This nut closes the bearing stack of a small motor and carries the magnet that tells the motor's angle. Three go into each product, 300,000 a year.

Measure from the shoulder on the shaft, outward. The shoulder is 5.8 mm across; an M5 x 0.5 thread runs from 1.1 to 3.4 mm. A wave washer, 6.1 x 7.8 mm, lies round the shaft just before the shoulder and must be held at 0.4 mm, where it gives 8 N. Behind it is a bearing whose inner ring is 8 mm across; the outer ring stands still and must not be touched.

The magnet ring is 8 x 11 x 2 mm, magnetised across, and belongs between 0.3 and 2.3 mm. Two Hall sensors read it, so nothing near it may distort its field. All this turns in an 11.8 mm bore that ends at 2.5 mm. A spanner must reach the nut from outside.

Steel would draw the magnet's field aside, so the nut is brass C360, turned from 9.525 mm hexagon bar, a stock size (3/8 inch).

It tightens against the shaft's shoulder. The washer's height is then fixed by turned lengths, and the 8 N doesn't depend on the assembler.

A 7.95 mm barrel stays inside the bearing's inner ring and takes the magnet's 8 mm bore. Its 0.15 mm chamfer leaves a flat end 7.65 mm across, which bears on all of the 7.8 mm washer but the outermost 0.08 mm. Behind it a hexagonal collar 1.2 mm thick is the magnet's seat. The barrel is 2.3 mm long, which puts the magnet at 0.3 to 2.3 mm.

The collar's corners measure 11.0 mm, so they turn freely in the 11.8 mm bore, and most of the collar stands outside it for the spanner. At 3.5 mm overall the nut uses all 2.3 mm of the shaft's thread, over four turns.

The part in build123d (millimetres):

```python
"""Lock nut. A thin bearing nut, tightened on the shaft's shoulder.

Z = 0 is the collar's outer face; the barrel's end, at Z = 3.5, meets the shoulder.
"""

import math
from build123d import *

SHAFT_THREAD = 5
NUT_HEX, NUT_BARREL, NUT_LENGTH, NUT_COLLAR = 9.525, 7.95, 3.5, 1.2
LEAD_IN = 0.3


def tan(angle):
    return math.tan(math.radians(angle))


def outline(points, plane=Plane.XY):
    """A closed polygon; a third number rounds that corner."""
    with BuildSketch(plane) as sketch:
        with BuildLine():
            Polyline(*[p[:2] for p in points], close=True)
        make_face()
        for p in points:
            if len(p) > 2:
                fillet(sketch.vertices().sort_by_distance((p[0], p[1], 0))[0], p[2])
    face = sketch.sketch.face()
    return face if face.normal_at().dot(plane.z_dir) > 0 else -face


def turned(points):
    """A section (r, z), revolved about Z."""
    with BuildPart() as body:
        revolve(outline(points, Plane.XZ), Axis.Z)
    return body.part


def peg(d, z0, z1, lean=0.0):
    """A round boss or hole along Z: d across at z0, narrowing toward z1."""
    r = d / 2
    return turned([(0, z0), (r, z0), (r - abs(z1 - z0) * tan(lean), z1), (0, z1)])


def hexagon(across_flats, z0, z1):
    with BuildPart() as body:
        with BuildSketch(Plane.XY.offset(z0)):
            RegularPolygon(across_flats / 2, 6, major_radius=False)
        extrude(amount=z1 - z0)
    return body.part


with BuildPart() as nut:
    add(peg(NUT_BARREL, 0, NUT_LENGTH))
    chamfer(nut.edges().sort_by(Axis.Z)[-1], LEAD_IN / 2)
    add(hexagon(NUT_HEX, 0, NUT_COLLAR))
    Hole(SHAFT_THREAD / 2)

result = nut.part
```
